- Inside part of a middle link in a hand-held folding chain. It backs the clamped hinge fabric and gives an air pouch at each end something to push on.
- From the middle of the clamping face, hinge axes lie 18.5 mm to both sides, 0.7 mm deep. Each hinge folds from 0 to 100 degrees against a mirrored block, with an empty pouch 0.6 mm thick between.
- The outer plate is 32.5 × 30 mm.
- Two M2 screws stand 13 mm apart on the middle line parallel to the hinges and reach 7.4 mm deep. They take headed heat-set inserts: body 4 mm long, with a 3.6 mm knurl that melts into a 3.2 mm hole, head 4.8 × 0.5 mm.
- Worst loads: 100 N pressed on the link's middle, and 0.6 bar on the ends.
- Dry room; 80 needed a year, no moulds.

Each end must let its hinge fold to 100 degrees yet stay close enough for a pouch to push. A 45 degree slope does both: fully folded, the two blocks stand 1.1 mm apart at their inner edges, enough for the flat pouch, and then act as the stop.

The block starts at the plate's 32.5 × 30 mm, keeps that size for 0.6 mm, and shortens to 16.9 mm at its full depth of 8.4 mm. The 5 mm insert seats still fit on the inner face, and the screws engage 3.6 mm.

Pressed with 100 N between hinges 37 mm apart, it sees 925 N mm. Less the two seats, a solid section would carry about 4 MPa. That leaves room for PLA printed with 20 percent infill. The clamping face lies on the bed, so neither slope needs support.

CAD program (build123d, mm):

```python
"""Middle block."""

import math
from build123d import *

LINK_L = 32.5
LINK_W = 30
CORNER_R = 1
BED_CHAMFER = 0.3
BLOCK_T, BLOCK_LAND = 8.4, 0.6
SLOPE = 45
SCREW_PITCH = 13
HOLE_D = 2.4
LEAD_IN = 0.3
INSERT_D = 3.2
SEAT_D, SEAT_DEPTH, INSERT_HOLE_DEPTH = 5, 0.6, 5.6
UP = (Align.CENTER, Align.CENTER, Align.MIN)
DOWN = (Align.CENTER, Align.CENTER, Align.MAX)


def tan(degrees):
    return math.tan(math.radians(degrees))


LINK_HOLES = [(0, side * SCREW_PITCH / 2) for side in (-1, 1)]


def insert_seat(thickness):
    """A screw's way through a block, with a lead-in at the clamping face and the insert's hole and seat in the inner one."""
    with BuildPart() as seat:
        Cylinder(HOLE_D / 2, thickness, align=DOWN)
        Cone(HOLE_D / 2, HOLE_D / 2 + LEAD_IN, LEAD_IN, align=DOWN)
        with Locations((0, 0, -thickness)):
            Cylinder(INSERT_D / 2, INSERT_HOLE_DEPTH, align=UP)
            Cylinder(SEAT_D / 2, SEAT_DEPTH, align=UP)
    return seat.part


upper_slope = SLOPE
lower_slope = SLOPE

upper, lower = ((BLOCK_T - BLOCK_LAND) * tan(slope) for slope in (upper_slope, lower_slope))
seat = insert_seat(BLOCK_T)
with BuildPart() as part:
    with BuildSketch(Plane.XY.offset(-BLOCK_LAND)) as land:
        RectangleRounded(LINK_L, LINK_W, CORNER_R)
    with BuildSketch(Plane.XY.offset(-BLOCK_T)):
        with Locations(((upper - lower) / 2, 0)):
            RectangleRounded(LINK_L - upper - lower, LINK_W, CORNER_R)
    loft(ruled=True)
    extrude(land.sketch, amount=BLOCK_LAND)
    chamfer(part.faces().sort_by(Axis.Z)[-1].edges(), BED_CHAMFER)
    with Locations(*LINK_HOLES):
        add(seat, mode=Mode.SUBTRACT)

result = part.part
```
